An energy chain has to lie on something along the front of a machine bed. Lengths run from the machine's centre line to the right, heights down from its top, depths out from its front face.

The chain is 64 wide, centred 50 out, and lies at 5.5 down. Its fixed end is held by two M5 screws at 530, 35 and 65 out. From there it runs left; the point where it lifts off moves between 445 and 137. To the right, the cables need support to about 620.

The face has M8 threads 25 down, every 50 mm, one of them at 75. A web covers it from 70 down. Between 537 and 663 a joint stands 20 out of the face, and its top is 10 down. Its screw heads stand 8 further out to the front and to both sides, from 18.5 down.

Chain and cables weigh less than 50 N. Three a year, for a dry room.

A long angle does it: the flat side carries the chain and the short leg screws to the bed. I cut it from 4 mm S235 sheet by laser and bend it once.

It runs from 25 to 640, so the chain still has 112 mm of tray beyond its last lift-off point. The flat is 85 mm deep; the chain's outer edge is at 82. The leg is 34.5 mm high and ends well above the web. Three M8 screws hold it, 200 mm apart.

The joint's screw heads block the face from 529 on, so the leg ends at 520. The flat goes on alone and passes 0.5 mm above the joint. There I also cut away the first 12 mm beside the bed, which removes the bend and leaves a plain flat strip, 73 mm wide. With 50 N at its tip, 110 mm beyond the chain's two screws, the strip sees 5,500 × 6 / (62 × 4²) = 33 MPa between their holes and its edges.

The chain's screws go through 5.5 mm holes into nuts below, as 4 mm is short for a thread. Zinc-plated.

The model, in FreeCAD:

```python
"""Y chain tray, drawn upside down: x runs right from its left end, y out from the bed's face, z down from the top of its flat."""

import FreeCAD as App
import Part
from FreeCAD import Vector
import math

RIGHT = Vector(1, 0, 0)
BACK = Vector(0, 1, 0)
UP = Vector(0, 0, 1)
BOTH = (-1, 1)
CLEARANCE = {5: 5.5, 6: 6.6, 8: 9}
SHEET = 4
BAR = 20
BEND_R = 4
BEAM = 110
HALF = BEAM / 2
ROW = 30
ROW_EDGE = HALF - ROW
BLOCK_H = 55
FOOT_H = 25
BASE_TOP = FOOT_H + BEAM
ARM_TOP = BASE_TOP + BLOCK_H + BAR + BEAM
GAUGE = 500
BED_TOP = ARM_TOP + BAR + BEAM
OUTER = GAUGE / 2 + HALF
LINK_PITCH = 60
CHAIN_SCREW = 60
CHAIN_SCREWS = 30
Y_CHAIN_Y, Y_BEND_X, Y_TRAY_Z, Y_TRAY_X, Y_TRAY_W, Y_TRAY_LEG = -355, 410, 444.5, (25, 640), 85, 495
Y_TRAY_SCREWS_X = (75, 275, 475)


def drilled(shape, points, d, way=UP):
    drills = [Part.makeCylinder(d / 2, 4 * SHEET, Vector(*p) - way * (2 * SHEET), way) for p in points]
    return shape.cut(drills)


def slab(x, y, z):
    return Part.makeBox(x[1] - x[0], y[1] - y[0], z[1] - z[0], Vector(x[0], y[0], z[0]))


def angle(length, foot, leg):
    """A bent angle along x, its outer corner on the x axis: the foot runs toward +y, the leg toward +z."""
    r = BEND_R + SHEET
    inner_mid = r - BEND_R * math.sqrt(0.5)
    outer_mid = r - r * math.sqrt(0.5)
    straight_foot = Part.makePolygon([Vector(0, r, 0), Vector(0, foot, 0), Vector(0, foot, SHEET), Vector(0, r, SHEET)])
    inner = Part.Arc(Vector(0, r, SHEET), Vector(0, inner_mid, inner_mid), Vector(0, SHEET, r)).toShape()
    straight_leg = Part.makePolygon([Vector(0, SHEET, r), Vector(0, SHEET, leg), Vector(0, 0, leg), Vector(0, 0, r)])
    outer = Part.Arc(Vector(0, 0, r), Vector(0, outer_mid, outer_mid), Vector(0, r, 0)).toShape()
    section = Part.Wire(straight_foot.Edges + [inner] + straight_leg.Edges + [outer])
    return Part.Face(section).extrude(RIGHT * length)


# The screws of the chain's fixed end
Y_CHAIN_HOLES = [(Y_BEND_X + LINK_PITCH + CHAIN_SCREW - Y_TRAY_X[0], -OUTER - Y_CHAIN_Y + s * CHAIN_SCREWS / 2, 0) for s in BOTH]
Y_TRAY_HOLES = [(x - Y_TRAY_X[0], SHEET, Y_TRAY_Z - BED_TOP + ROW_EDGE) for x in Y_TRAY_SCREWS_X]
LEG_EDGE = 15

length, leg = Y_TRAY_X[1] - Y_TRAY_X[0], Y_TRAY_HOLES[0][2] + LEG_EDGE
p = angle(length, Y_TRAY_W, leg)
p = p.cut(slab((Y_TRAY_LEG, length), (0, 3 * SHEET), (0, leg)))
p = drilled(p, Y_TRAY_HOLES, CLEARANCE[8], BACK)
p = drilled(p, Y_CHAIN_HOLES, CLEARANCE[5])

result = p.removeSplitter()
Part.show(result)
```
